We need the flexible toothed cup of a 50:1 strain wave reducer. Its floor is clamped to the output shaft; its rim is bent oval by a turning cam. Count z from the shaft's end face toward the cup's mouth.

The shaft has a 9.99 pilot, six M4 threads on a 17 circle and holes for two 3 mm pins on an 18 circle, 30 degrees from a screw. A 23 mm washer clamps the floor. The fixed ring has 102 teeth, 35.65 across their tips, flanks at 28 degrees, from z 17 to 23. A flexible bearing, 34 outside, lies from z 17.5 to 22.5 and pushes the rim out 0.3 each side.

Torque is 4 N m continuous, 35 N m peak, at up to 750 cam turns a minute, in grease. Our finest hob is module 0.5. Quantity: 1,000 a year.

For 50:1 against 102 teeth the cup needs 100. They are finer than our hobs, so a ring electrode erodes them all at once on a cup turned from heat-treated 34CrNiMo6, a tough steel for a part that flexes at every cam turn. Erosion leaves a brittle, finely cracked skin in the roots, where fatigue would start. So the last sparks are fine, and electropolishing then takes the skin off, about 0.01 mm, which the electrode allows for. All but the teeth is masked for this: 0.01 mm off each face would thin the wall and floor by a tenth and loosen the bearing and the pilot.

The wall is 0.2 mm, since bending stress grows with thickness. Torque shear is still only 35,000 / (2π x 17.1² x 0.2) = 95 MPa. It is highest in the floor, where the boss's outer radius runs out 12.5 from the axis: 35,000 / (2π x 12.5² x 0.2) = 178 MPa. The steel yields in shear near 500. Under the teeth the rim is about 0.29 thick, and the roots have a 0.3 radius to soften the notch.

Tips at 35.6 engage about 0.27 deep on the long axis and clear the ring by about 0.32 on the short one. The cup is 23 long, so its mouth ends level with the ring. A 2.5 mm boss takes the clamping. From there a 0.2 floor runs out to the wall through 1 mm inside radii. A small cone in the mouth leads the bearing in.

CAD program (FreeCAD, mm):

```python
"""Flexspline. Round, as made; the wave generator bends its rim oval. The cone in its mouth leads the flexible bearing in."""

import FreeCAD as App
import Part
from FreeCAD import Vector
from math import asin, degrees, pi, radians, sin, tan

EDGE = 0.5
CLEAR = {3: 3.4, 4: 4.5, 6: 6.6, 8: 9}
CUP_TEETH = 100
FLANK_ANGLE = 28
TIP_LAND = 0.2
ROOT_R = 0.3
CUP_L = 23
CUP_BORE = 34
CUP_WALL = 0.2
CUP_CORNER = 1
CUP_LEAD = 0.2
CUP_TIP, CUP_FACE, RIM_D, RIM_RAMP = 35.6, 6, 36, 1.5
BOSS_D = 23
BOSS_T = 2.5
BOSS_BORE = 10
BOSS_CIRCLE = 17
BOSS_SCREWS = 6
CUP_PIN_D = 3
CUP_PIN_CIRCLE = 18
CUP_PINS = 2
CUP_PIN_ANGLE = 30


def polar(r, angle):
    return App.Rotation(Vector(0, 0, 1), angle).multVec(Vector(r, 0, 0))


def chamfered(outline):
    """The (diameter, z) corners of a half section; a third number chamfers that corner."""
    corners = []
    for before, (d, z, *size), after in zip(outline[-1:] + outline, outline, outline[1:] + outline):
        ways = [Vector((other[0] - d) / 2, other[1] - z, 0).normalize() * size[0] for other in (before, after) if size]
        corners += [(d + 2 * way.x, z + way.y) for way in ways] or [(d, z)]
    return corners


def tooth_corners(teeth, lift, radii):
    """Corners of a ring of the cup's teeth, lifted outward, where their flanks reach the given radii."""
    half = lambda r: degrees(asin((TIP_LAND / 2 + (CUP_TIP / 2 + lift - r) * tan(radians(FLANK_ANGLE))) / r))
    return [polar(r, 360 * k / teeth + side * half(r)) for k in range(teeth) for r, side in radii]


def rounded_face(corners):
    """The face within a ring of (point, radius) corners; a radius of 0 leaves the corner sharp."""
    edges, ends = [], []
    for (before, _), (point, r), (after, _) in zip(corners[-1:] + corners, corners, corners[1:] + corners):
        if r:
            a, b = (before - point).normalize(), (after - point).normalize()
            half = a.getAngle(b) / 2
            start, end = point + a * (r / tan(half)), point + b * (r / tan(half))
            middle = point + (a + b).normalize() * (r / sin(half) - r)
            edges.append(Part.Arc(start, middle, end).toShape())
            ends.append((start, end))
        else:
            ends.append((point, point))
    for (_, start), (end, _) in zip(ends, ends[1:] + ends[:1]):
        edges.append(Part.LineSegment(start, end).toShape())
    return Part.Face(Part.Wire(Part.sortEdges(edges)[0]))


CUP_D, TEETH_FROM = CUP_BORE + 2 * CUP_WALL, CUP_L - CUP_FACE
VEE_R = (TIP_LAND / 2 + CUP_TIP / 2 * tan(radians(FLANK_ANGLE))) / (tan(radians(FLANK_ANGLE)) + sin(pi / CUP_TEETH))  # where two flanks would meet
CUP_OUTLINE = tooth_corners(CUP_TEETH, 0, [(VEE_R, -1), (CUP_TIP / 2, -1), (CUP_TIP / 2, 1)])

back = BOSS_T - CUP_WALL
outline = [(BOSS_BORE, 0, EDGE), (BOSS_D, 0), (BOSS_D, back), (CUP_D, back), (CUP_D, TEETH_FROM - RIM_RAMP), (RIM_D, TEETH_FROM), (RIM_D, CUP_L),
           (CUP_BORE + 2 * CUP_LEAD, CUP_L), (CUP_BORE, CUP_L - EDGE), (CUP_BORE, BOSS_T), (BOSS_BORE, BOSS_T)]
fillets = {(CUP_D, back): CUP_CORNER + CUP_WALL, (CUP_BORE, BOSS_T): CUP_CORNER, (BOSS_D, back): CUP_CORNER}
section = rounded_face([(Vector(d / 2, 0, z), fillets.get((d, z), 0)) for d, z in chamfered(outline)])
cup = section.revolve(Vector(0, 0, 0), Vector(0, 0, 1), 360)

# every third corner is a root
teeth = rounded_face([(point, 0 if i % 3 else ROOT_R) for i, point in enumerate(CUP_OUTLINE)])
cup = cup.common(teeth.extrude(Vector(0, 0, CUP_L)))

below = Vector(0, 0, -1)
holes = [Part.makeCylinder(CLEAR[4] / 2, CUP_L, polar(BOSS_CIRCLE / 2, 360 * k / BOSS_SCREWS) + below) for k in range(BOSS_SCREWS)]
holes += [Part.makeCylinder(CUP_PIN_D / 2, CUP_L, polar(CUP_PIN_CIRCLE / 2, CUP_PIN_ANGLE + 360 * k / CUP_PINS) + below) for k in range(CUP_PINS)]
cup = cup.cut(holes)

result = cup
Part.show(result)
```
